In the two largest joints of a washed-down robot arm, something must hold the main bearing's outer ring in place and keep water out round the turning output; that makes 240 a year. Taking the bearing's front face as zero, its outer ring spans 88.2 to 96 mm across, the housing round it ends 0.15 mm lower, the link's bore is 119 mm, and the next moving part begins 4 mm above. Six M4 threads in the link (from 0°) and three M3 threads in the housing (from 30°) share a 109.4 mm circle, the output runs at 84 mm in a bought 84 x 91 x 2.5 mm lip seal, and the joint tilts the bearing with about 125 N m.

With only 4 mm of height, one flat ring has to clamp the bearing, hold the lip seal and seal against the link. I turn it from 6061 tube, which wastes little metal on a ring this open.

It is 3.5 mm thick. Because the housing ends 0.15 mm low, the screws press on the bearing first; then the thin ring dishes until its outer edge, at 116.7 mm, rests on the housing too. The tilt lifts the ring at the bearing's edge with about 4 x 125 / (6 x 0.096) = 870 N a screw, and the ring pries over its outer edge, so the worst M4 feels 870 x (116.7 - 96) / (116.7 - 109.4) = 2.5 kN. A countersunk M4 of A4-80 bears about 4.2 kN, so it holds, but it isn't lightly loaded: the M4 screws must be tightened to about 3 kN each. All nine heads are countersunk to stay clear of the moving part.

The seal sits in a 91 mm bore behind a 0.8 mm lip. At the outer edge a rebate 1.8 mm high takes an O-ring of 1.5 mm cord. The radial gap there is 1.15 mm, a squeeze of 23%. Neither seal closes the nine screw holes, which run right through the ring, so the screws' heads are set in sealant.

CAD program (CadQuery, mm):

```python
"""Clamp ring 25."""

import cadquery as cq

CROSS_Z = (-11.5, -3.5)
STATIC_SEAL = (1.5, 1.15, 1.8)  # the cord of the O-ring between clamp ring and link, and depth and height of its rebate

radius, cross_r, mount_r, screw = 63, 40, 54.7, 4
flange_r = radius - 3.5
seal_r = cross_r + 2

CLEAR = {3: 3.4, 4: 4.5}
LEAD_IN = 0.4  # on every spigot, bore and seat that is fitted


def sunk(part, size, count, first, z):
    """Holes for countersunk screws to ISO 10642."""
    sink = 2.24 * size
    return (
        part.copyWorkplane(cq.Workplane("XY"))
        .polarArray(mount_r, first, 360, count)
        .circle(sink / 2)
        .cutBlind(z)
        .copyWorkplane(cq.Workplane("XY", origin=(0, 0, z)))
        .polarArray(mount_r, first, 360, count)
        .cskHole(CLEAR[size], sink, 90)
    )


def clamp_ring():
    """Clamps the bearing's outer ring and holds the output seal. An O-ring in its rebate seals it to the link's bore, ahead of the slit under it. z = 0 is the ring's front; the bearing's front face lies at z = -3.5."""
    top, (_, deep, high) = CROSS_Z[1], STATIC_SEAL
    ring = (
        cq.Workplane("XZ")
        .polyline([
            (seal_r + 1, 0),
            (flange_r - 0.1, 0),
            (flange_r - 0.1, top + high),
            (flange_r - deep, top + high),
            (flange_r - deep, top),
            (seal_r + 3.5 + LEAD_IN, top),
            (seal_r + 3.5, top + LEAD_IN),
            (seal_r + 3.5, -0.8),
            (seal_r + 1, -0.8),
        ])
        .close()
        .revolve(360, (0, 0, 0), (0, 1, 0))
    )
    ring = sunk(ring, screw, 6, 0, -0.1)
    return sunk(ring, 3, 3, 30, -0.1)


result = clamp_ring()
```
